A food printer's carriage, 0.2 kg at up to 800 mm/s, needs a mount for its guide rod, belt and motor on the side of a beam. Measure out from the beam's face, up from its lower M5 slot and along from its near end; the beam ends at 400. The 8 mm rod lies 25 out and 9 below, in two blocks 16 wide round it, with feet toward the beam, at 6 to 26 and 419 to 434 along. Tapping screws of 2.9 hold them from below: 28 and 17 out at 12 along, 28 and 14 out at 430.5. Forks on the carriage need a thin straight edge 15.5 out and 19 to 24 up, or it turns on the rod; its weight hangs 50 mm beyond the rod. The motor's shaft is at 416 along, 9 below (boss 10, two M2.5 on 16). A tube clip stands on top, 9 out, with a 3 mm peg at 216 and an M3 screw at 226. A key must reach two belt screws from below, 16.5 out, at 210.5 and 221.5. If the lift stalls on something, the rod is pushed up with 125 N. Hands wipe it. 100 a year.

One folded sheet can be mount, guide and motor plate together. I use 1.5 mm galvanised steel S350GD, laser cut and bent three times to an inner radius of 1.5 mm, 428 mm long so that it spans both rod blocks.

The web, 48 high, lies on the beam with four M5 screws and carries the motor past the beam's end. The lower flange reaches 33 mm: 25 to the rod and 8 for half a block. The top flange is 16.25 wide and turns down in an 8 mm lip, which is the forks' edge, with its middle 15.5 out. The carriage's weight presses it with only 2 N x 50 / 30 = 3 N.

The stall is the weak case, and it sets the sheet. With the carriage at one end, 125 N at 23 mm from the bend would overload a 1 mm flange: 2.9 N m on some 38 mm of bend (the far block's 15 and 23 beside it) is 450 MPa, and plain galvanised sheet yields near 250. In 1.5 mm the bend begins 22 mm from the rod, and 2.75 N m on 37 mm is 200 MPa; S350GD yields at 350. After a stall the rail must still be checked.

The extra 0.5 mm lies inward, so I ask the neighbours' designers for room. The rod blocks lose 0.5 mm from their soles, and the near block's foot ends 1 mm sooner, at the bend. The carriage's fork slots become 0.5 mm wider, and the forks 0.5 mm lower to pass under the tube clip's nut. The belt's clamp draws back 0.5 mm from the heads of the M5 screws, and the belt idler's pin ends 0.5 mm further from the web.

Two 6.5 mm holes let the key through. Three slots lie near the far end. The laser leaves sharp edges, and hands wipe them along the lower flange, the lip and the far end, and round the slots and the key holes; all these are broken by 0.25 mm.

The part in build123d (millimetres):

```python
"""Scan rail. Its origin is the outer corner of web and lower flange at the rail's near end:
on the beam's face, 21 below the beam's lower M5 slot and 6 along from the beam's near end.
Out from the beam is -x, along is y and up is z. The constants for places count from the whole printer's origin."""

from collections import namedtuple
from build123d import *

CELL = 20
CLEAR = {2.2: 2.5, 2.5: 2.9, 2.9: 3.2, 3: 3.4, 4: 4.5, 5: 5.5}  # clearance holes
CLINCH = 4.2  # hole for an M3 self-clinching nut
PLATE_T, PLATE_GAP = 6, 2
JAW_HOLE = 7.5
JAW_PITCH = 11
COLUMN_FACE = 58
LIFT_PLATE_X = COLUMN_FACE - PLATE_GAP - PLATE_T
SCAN = (0, 325)
BEAM_X = LIFT_PLATE_X - CELL / 2
BEAM_Z = 177
SCAN_Y, SCAN_Z, SCAN_T, SCAN_BEND = (-10, 418), (146, 194), 1.5, 1.5  # S350GD, for a stalled lift; bent to an inner radius of one thickness
SCAN_WEB_X = BEAM_X - CELL / 2
SCAN_LOW, SCAN_TOP, SCAN_LIP = 33, 16.25, 8  # flanges of the folded rail; the lip's middle lies 15.5 out
SCAN_BREAK = 0.25  # on the cut edges that hands wipe: along the lower flange and the lip, at the far end, round slots and key holes
SCAN_BOLT_Y = (88, 180, 270, 362)
SCAN_VENT_Y, SCAN_VENT, SCAN_VENT_X = 320, (3, 60), (-24, -18, -12)
ROD_X = 5
ROD_Z = 158
SCAN_BELT_X = 21
SCAN_MOTOR_Y = 400
DC_BOSS = 10
DC_HOLES = 16
JAW_WAY_Y, JAW_WAY_D = 200, 6.5  # holes through which a key reaches the belt jaw's screws
NEAR_SCREWS, FAR_SCREWS = [(-3, -14), (8, -14)], [(-3, 11.5), (11, 11.5)]
CLIP_X = 21
CLIP_Y = 200
CLIP_SCREW = 10
CLIP_PEG = 3
PARK_Y = 44
CARRIAGE_W = 68
ADD, CUT = Mode.ADD, Mode.SUBTRACT
X = Vector(1, 0, 0)
Z = Vector(0, 0, 1)
Bore = namedtuple("Bore", "at way d depth tap sink ream", defaults=(False, 0, False))


def about(middle, size):
    return middle - size / 2, middle + size / 2


def peg(at, way, d, length, mode=ADD):
    """A cylinder from a point along a direction."""
    with Locations(Plane(at, z_dir=way)):
        Cylinder(d / 2, length, align=(Align.CENTER, Align.CENTER, Align.MIN), mode=mode)


def bore(holes):
    """Plain, tapped, reamed and countersunk holes."""
    for hole in holes:
        peg(hole.at, hole.way, hole.d, hole.depth, CUT)
        if hole.sink:
            with Locations(Plane(hole.at, z_dir=hole.way)):
                Cone(hole.sink / 2, hole.d / 2, (hole.sink - hole.d) / 2, align=(Align.CENTER, Align.CENTER, Align.MIN), mode=CUT)


def folded(plane, path, t, r, length):
    """Sheet of thickness t along a path of outer corners, the metal to its left, with inner radius r."""
    points = [Vector(p) for p in path]
    left = [Z.cross((b - a).normalized()) for a, b in zip(points, points[1:])]
    inside = [p + (a + b) * t / (1 + a.dot(b)) for p, a, b in zip(points, left[:1] + left, left + left[-1:])]
    with BuildSketch(plane) as section:
        Polygon(*[(p.X, p.Y) for p in points + inside[::-1]], align=None)
        for corners, radius in ((points[1:-1], r + t), (inside[1:-1], r)):
            fillet([v for v in section.vertices() if any((Vector(v) - p).length < 1e-6 for p in corners)], radius)
    extrude(section.sketch, length, dir=plane.z_dir)


SCAN_L, SCAN_H = SCAN_Y[1] - SCAN_Y[0], SCAN_Z[1] - SCAN_Z[0]
STOP_Y = (PARK_Y - CARRIAGE_W / 2 + SCAN[0], PARK_Y + CARRIAGE_W / 2 + SCAN[1])
BLOCK_SCREWS = [(ROD_X + x, stop + y) for stop, screws in zip(STOP_Y, (NEAR_SCREWS, FAR_SCREWS)) for x, y in screws]
SCAN_WEB_HOLES = [(y - SCAN_Y[0], z - SCAN_Z[0], d) for y, z, d in (
    *[(y, BEAM_Z - CELL / 2, CLEAR[5]) for y in SCAN_BOLT_Y], (SCAN_MOTOR_Y, ROD_Z, DC_BOSS + 0.2), *[(y, ROD_Z, CLEAR[2.5]) for y in about(SCAN_MOTOR_Y, DC_HOLES)])]
SCAN_LOW_HOLES = [(x - SCAN_WEB_X, y - SCAN_Y[0], CLEAR[2.9]) for x, y in BLOCK_SCREWS]
SCAN_LOW_HOLES += [(SCAN_BELT_X - JAW_HOLE - SCAN_WEB_X, y - SCAN_Y[0], JAW_WAY_D) for y in about(JAW_WAY_Y, JAW_PITCH)]
SCAN_TOP_HOLES = [(CLIP_X - SCAN_WEB_X, CLIP_Y + y - SCAN_Y[0], d) for y, d in ((0, CLIP_PEG + 0.3), (CLIP_SCREW, CLINCH))]

with BuildPart() as rail:
    folded(Plane.XZ.offset(-SCAN_L), [(-SCAN_LOW, 0), (0, 0), (0, SCAN_H), (-SCAN_TOP, SCAN_H), (-SCAN_TOP, SCAN_H - SCAN_LIP)], SCAN_T, SCAN_BEND, SCAN_L)
    far_end = [edge for edge in rail.edges().group_by(Axis.Y)[-1] if edge.length > SCAN_T + 0.1]
    chamfer(far_end, SCAN_BREAK)
    chamfer(rail.edges().filter_by(Axis.Y).group_by(Axis.X)[0], SCAN_BREAK)
    chamfer(rail.edges().filter_by(Axis.Y).filter_by(lambda edge: abs(edge.center().Z - SCAN_H + SCAN_LIP) < 0.1), SCAN_BREAK)  # the lip's lower edge
    bore([Bore((0, y, z), -X, d, SCAN_T) for y, z, d in SCAN_WEB_HOLES] + [Bore((x, y, 0), Z, d, SCAN_T) for x, y, d in SCAN_LOW_HOLES])
    bore([Bore((x, y, SCAN_H), -Z, d, SCAN_T) for x, y, d in SCAN_TOP_HOLES])
    with BuildSketch():
        with Locations(*[(x, SCAN_VENT_Y - SCAN_Y[0]) for x in SCAN_VENT_X]):
            SlotOverall(SCAN_VENT[1], SCAN_VENT[0], rotation=90)
    extrude(amount=SCAN_T, mode=CUT)
    lower_flange = rail.faces().filter_by(Axis.Z).sort_by(Axis.Z)[:2]  # its two sides
    openings = [wire for side in lower_flange for wire in side.inner_wires() if wire.length > 3 * JAW_WAY_D]  # slots and key holes, not the small screw holes
    chamfer([edge for wire in openings for edge in wire.edges()], SCAN_BREAK)

result = rail.part
```
